- Purpose: hang the end of a cable-chain tray below and inboard of an overhead rail. A second copy at the diagonally opposite corner carries no tray and only clamps the corner.
- Datum: the rail's outer upright face, its underside, and a vertical bolt line 25 mm in from the rail's end.
- Rail bolts: two M8 on that line, 115 and 165 mm up.
- Tray: its upright back wall stands 71 mm inboard of the datum face, with M6 studs in line with the rail bolts, 35 and 85 mm below the underside.
- The rail is 200 mm high. Nothing may project past its end.
- Load: 60 N downward at the tray wall.
- 80 a year.

The load hangs 71 mm inboard of the face that holds it, so the piece has to pass under the rail. One upright rib does this, with two flanges folded off it: one lies on the rail and takes the M8 bolts, the other lies on the tray's wall and takes the studs. It is laser cut and folded from 3 mm S235 and powder coated.

The rib passes 8 mm below the rail and stands 28 mm out from its face. The upright part of the rib is 22 mm deep and centred 17 mm outside that face, so the moment is 60 x (71 + 17) = 5.3 Nm. That gives 5,280 / (3 x 22² / 6) = 22 MPa in the lowest 44 mm beside the rail, where the rib has no flange. The middle of the rib also stands 19.5 mm beside the bolts and studs, which bends it across its thickness: 60 x 19.5 / (22 x 3² / 6) = 35 MPa. With 1 MPa of direct pull that makes 58 MPa, a quarter of the 235 MPa at which S235 yields.

The rib is on the side of the bolts nearest the rail's end. Its outer face is 21 mm from the bolt line, which leaves it 4 mm inside the end.

CAD program (CadQuery, mm):

```python
"""End hanger."""

import math

import cadquery as cq

MEDIUM = 3
CLEAR = {4: 4.5, 5: 5.5, 6: 6.6, 8: 9, 10: 11, 12: 13.5}  # ISO 273 medium
HEIGHT = 2500
TUBE = 80
RAIL_TOP = HEIGHT - TUBE
RAIL_Y = 570
RAIL_H = 200
RAIL_Z = RAIL_TOP - RAIL_H
HANGER_BOLTS_Z, HANGER_RIB, HANGER_FLANGE, HANGER_Z = (2335, 2385), 28, 38, 2105
TRAY_Y = 499
TRAY_BOLTS_Z = (2135, 2185)


def pierce(y, d, points, reach):
    """Holes along Y that reach so far to both sides of the plane at y."""
    return cq.Workplane("XZ", origin=(0, y, 0)).pushPoints(points).circle(d / 2).extrude(reach, both=True)


def fold(at, width, height, t):
    """A square bend and its flange, towards -X. at: the middle of the edge, on the outer face; the flange's outside lies one outer radius further out."""
    inner = t
    outer = inner + t
    s = math.sqrt(0.5)
    return (
        cq.Workplane("XY", origin=at)
        .moveTo(0, 0)
        .threePointArc((-outer * (1 - s), -outer * s), (-outer, -outer))
        .lineTo(-height, -outer)
        .lineTo(-height, -inner)
        .lineTo(-outer, -inner)
        .threePointArc((-outer + inner * s, -inner * s), (-outer + inner, 0))
        .close()
        .extrude(width / 2, both=True)
    )


t, inward, low, rib = MEDIUM, TRAY_Y - RAIL_Y, HANGER_Z - RAIL_Z, HANGER_FLANGE / 2 + 2
edge = [(2 * t, RAIL_H - 4), (2 * t, -8), (inward + 2 * t, -8), (inward + 2 * t, low), (inward + HANGER_RIB, low), (HANGER_RIB, -65), (HANGER_RIB, RAIL_H - 4)]

hanger = (
    cq.Workplane("YZ", origin=(rib, 0, 0))
    .polyline(edge)
    .close()
    .extrude(-t)
    .edges("|X").edges("<Z").edges(">Y")
    .fillet(8)
    .edges("|X").edges(">Y")
    .fillet(8)
    .union(fold((rib, 2 * t, RAIL_H / 2 + 20), RAIL_H - 48, HANGER_FLANGE, t))
    .union(fold((rib, inward + 2 * t, (low - 8) / 2), -low - 8, HANGER_FLANGE, t))
    .cut(pierce(0, CLEAR[8], [(0, z - RAIL_Z) for z in HANGER_BOLTS_Z], t))
    .cut(pierce(inward, CLEAR[6], [(0, z - RAIL_Z) for z in TRAY_BOLTS_Z], t))
)

result = hanger
```
